A steriliser's drain is opened by a quarter turn of a vertical shaft that comes up through the deck, and we need the knob for it. The torque is at most 0.7 N m, and wet or gloved fingers must manage it. Measured from the deck, the 12 mm shaft ends at 27 mm and has a 3 mm cross hole at 15 mm. It leaves the deck through a hexagonal bush, 5 mm high and 35 mm over its corners, which the knob must not rub. A label ring of 78 mm outside diameter lies round the bush, and its edge should stay in sight. The console's front wall stands 56 mm behind the shaft's axis, and fingers have to pass between. The knob is wiped with ethanol. We make 600 machines a year, and tooling must be small and simple.

The grip is 66 mm across, so 0.7 N m takes only 700 / 66 = 11 N from each side of the hand. That size leaves 23 mm for fingers in front of the console and 6 mm of the label showing all round.

Bakelite, compression moulded, withstands ethanol. The knob is widest at 26 mm of its 30 mm height, where the mould parts, and narrows both ways from there. Ten flutes give wet fingers a hold. They open downward and stop 1 mm short of the parting line, so the lower mould half forms them without slides.

A slimmer hub carries the grip, whose edge stands 25 mm above the deck so that fingertips fit under it. The hub ends 2 mm above the bush. Its blind bore tapers from 12.5 to 12.1 mm, which frees the core and steadies the shaft's end. The bore is 21 mm deep and ends 28 mm above the deck, 1 mm above the shaft's end. At 20 mm it would end just where the shaft does, and a shaft slightly long or a bore slightly shallow would keep the pin holes from lining up. A 3.1 mm hole for a pin is drilled right across the hub after moulding.

The knob is round, so without a mark nobody could see whether the drain is open or shut. Its top has a groove right across, 2 mm wide and 0.5 mm deep, square to the pin hole and filled with white epoxy paint, which withstands ethanol. The upper mould half forms the groove. The drain pipe runs from front to back through the valve, and the white line lies along it when the valve is open and across it when shut, as on other quarter-turn valves. It reads the same whichever way round the knob is pinned. The label's designer is asked to print OPEN at the front and back of the label's edge and SHUT at its left and right, in capitals 4 mm high, which fit the 6 mm that shows.

The part in build123d (millimetres):

```python
"""Drain knob. z = 0 is the hub's lower end, 7 mm above the deck.

DRAIN_Z, ROD_Z and KNOB_Z are heights above the floor, where the deck's top lies at 775.
"""

from build123d import *

DRAIN_Z = 140
ROD_D = 12
ROD_Z = DRAIN_Z + 22
ROD_L = 640
ROD_PIN = 12
KNOB_Z = 782
KNOB_R = 33
KNOB_H = 30
KNOB_PARTING = 26
Y = Vector(0, 1, 0)
Z = Vector(0, 0, 1)
LOW = (Align.CENTER, Align.CENTER, Align.MIN)


def at(point, z_dir=Z, x_dir=None):
    return Plane(origin=Vector(point), x_dir=x_dir, z_dir=z_dir).location


def holes(places, d, depth=None, way=Z):
    """Drills the piece in hand from points on a face that looks along way."""
    with Locations(*[at(p, way) for p in places]):
        Cylinder(d / 2, 2 * (depth or 4), mode=Mode.SUBTRACT)


KNOB_PIN_Z = ROD_Z + ROD_L - ROD_PIN - KNOB_Z


def knob_moulding():
    with BuildPart() as knob:
        with BuildSketch(Plane.XZ):  # the bore ends 1 above the shaft
            Polygon((0, KNOB_H), (0, KNOB_PIN_Z + ROD_PIN + 1), (ROD_D / 2 + 0.05, KNOB_PIN_Z + ROD_PIN + 1), (ROD_D / 2 + 0.25, 0), (10.5, 0), (11.5, 15), (KNOB_R - 1, 18), (KNOB_R, KNOB_PARTING), (KNOB_R - 0.3, KNOB_H), align=None)
            fillet(vertices().group_by(Axis.Y)[-1].sort_by(Axis.X)[-1], 3.5)
        revolve(axis=Axis.Z)
        with Locations((0, 0, 14)), PolarLocations(KNOB_R + 5, 10):  # finger flutes
            Cone(10, 7, KNOB_PARTING - 15, align=LOW, mode=Mode.SUBTRACT)
        with BuildSketch(Plane.YZ):  # groove for the white line, square to the pin hole
            Polygon((-1, KNOB_H), (-0.9, KNOB_H - 0.5), (0.9, KNOB_H - 0.5), (1, KNOB_H), align=None)
        extrude(amount=KNOB_R, both=True, mode=Mode.SUBTRACT)
    return knob.part


with BuildPart() as knob:
    add(knob_moulding())
    holes([(0, 0, KNOB_PIN_Z)], 3.1, ROD_D, Y)

result = knob.part
```
